Design the removable side guard for the front corner of a low transfer cart. It keeps feet away from the wheels and carries an emergency stop.

The datum is the deck's front end, and heights are from the floor.

- The guard runs from the deck's end to a seam at 1,280 mm, where the next one starts 1 mm beyond the seam.
- The deck's edge beam begins at a height of 568 mm.
- Upright steel posts, tapped M6, stand behind it, with screw lines at 29, 420, 850 and 1,267 mm. Their lowest M6 screws are at 276, 210, 148 and 110 mm, their top ones all at 540 mm, and the line at the seam has one more at 322 mm.
- The lower edge is at least 220 mm high at the deck's end, to pass ramps, and at most 100 mm at the seam.
- A stop button's pocket sits at 125 mm, 390 mm high. Its body is 70 mm square, and four M4 screws hold it on an 84 mm square.
- One person must be able to lift it, at 25 kg or less.
- One pattern serves both sides; 40 a year.

Nothing here needs depth, so the guard is a flat sheet: 4 mm S235, laser cut and painted. With no folds, the same blank fits either side of the cart. It is 1,279 mm long and weighs about 16 kg.

The top edge is at 566 mm, 2 mm below the beam. The lower edge starts 250 mm above the floor at the deck's end, falls in a straight line to 85 mm at 1,090 mm, and runs level to the seam.

Nine holes of 6.6 mm take the M6 screws: two on each of the first three lines and three at the seam, where a free edge would otherwise stand off. The posts come tapped, and the holes leave the screws only 0.3 mm each way, so the posts are welded to the beam while screwed to a sheet of this pattern.

The pocket's window is 71 mm square, half a millimetre larger on each side than the body. Four M4 threads are cut straight into the sheet; 4 mm holds more than five turns, so no nuts are needed behind it.

The part in CadQuery (millimetres):

```python
"""Front skirt.

x runs along the cart from its middle, so the deck's front end is at x = -3500; y is the height above the floor.
"""

import cadquery as cq

LENGTH = 7000
SKIRT_T = 4
END_Y = LENGTH / 2 - SKIRT_T
SKIRT_TOP, SKIRT_LOW, SKIRT_END = 566, 85, 250
SKIRT_EDGE = ((-LENGTH / 2, SKIRT_END), (-2410, SKIRT_LOW))
FRONT_SEAM = -2220
SEAM_GAP = 2
STOP_Y, STOP_Z = 3375, 390
POCKET_ROOM = 60
POCKET_SCREWS = 84
POCKET_WALL = 5  # takes a blow on the button
GAUGE = 25
TOP_SCREW = 540
SEAM_GAUGES = (19, 45)
POSTS = {  # the screws' distances from the heel, and their heights
    "Short post": ((GAUGE,), (210, TOP_SCREW)),
    "Ramp post": ((GAUGE,), (148, TOP_SCREW)),
    "Corner post": ((GAUGE,), (276, TOP_SCREW)),
    "Side seam post": (SEAM_GAUGES, (110, 322, TOP_SCREW)),
}
SIDE_POSTS = ((-3080, "Short post"), (-2650, "Ramp post"), (FRONT_SEAM, "Side seam post"),
              (-(END_Y - GAUGE), "Corner post"))
CLEARANCE = {3: 3.2, 4: 4.5, 5: 5.5, 6: 6.6, 8: 9, 10: 11, 12: 13.5, 16: 17.5}  # ISO 273


def window(x, y, w, h):
    return (
        cq.Workplane("XY")
        .box(w, h, SKIRT_T, centered=(True, True, False))
        .edges("|Z")
        .fillet(5)
        .translate((x, y, 0))
    )


def post_screws(posts):
    """Where the screws of these posts lie along the skirt."""
    points = []
    for at, name in posts:
        gauges, heights = POSTS[name]
        points += [(at + g - sum(gauges) / len(gauges), z) for g in gauges for z in heights]
    return points


y0 = -LENGTH / 2
y1 = FRONT_SEAM - SEAM_GAP / 2
size = POCKET_ROOM + 2 * POCKET_WALL + 1

skirt = (
    cq.Workplane("XY")
    .polyline([*SKIRT_EDGE, (y1, SKIRT_LOW), (y1, SKIRT_TOP), (y0, SKIRT_TOP)])
    .close()
    .extrude(SKIRT_T)
    .cut(window(-STOP_Y, STOP_Z, size, size))
    .pushPoints([p for p in post_screws(SIDE_POSTS) if y0 < p[0] < y1])
    .circle(CLEARANCE[6] / 2)
    .cutThruAll()
    .pushPoints([(-STOP_Y + a * POCKET_SCREWS / 2, STOP_Z + b * POCKET_SCREWS / 2) for a in (-1, 1) for b in (-1, 1)])
    .circle(4 / 2)
    .cutThruAll()
)

result = skirt
```
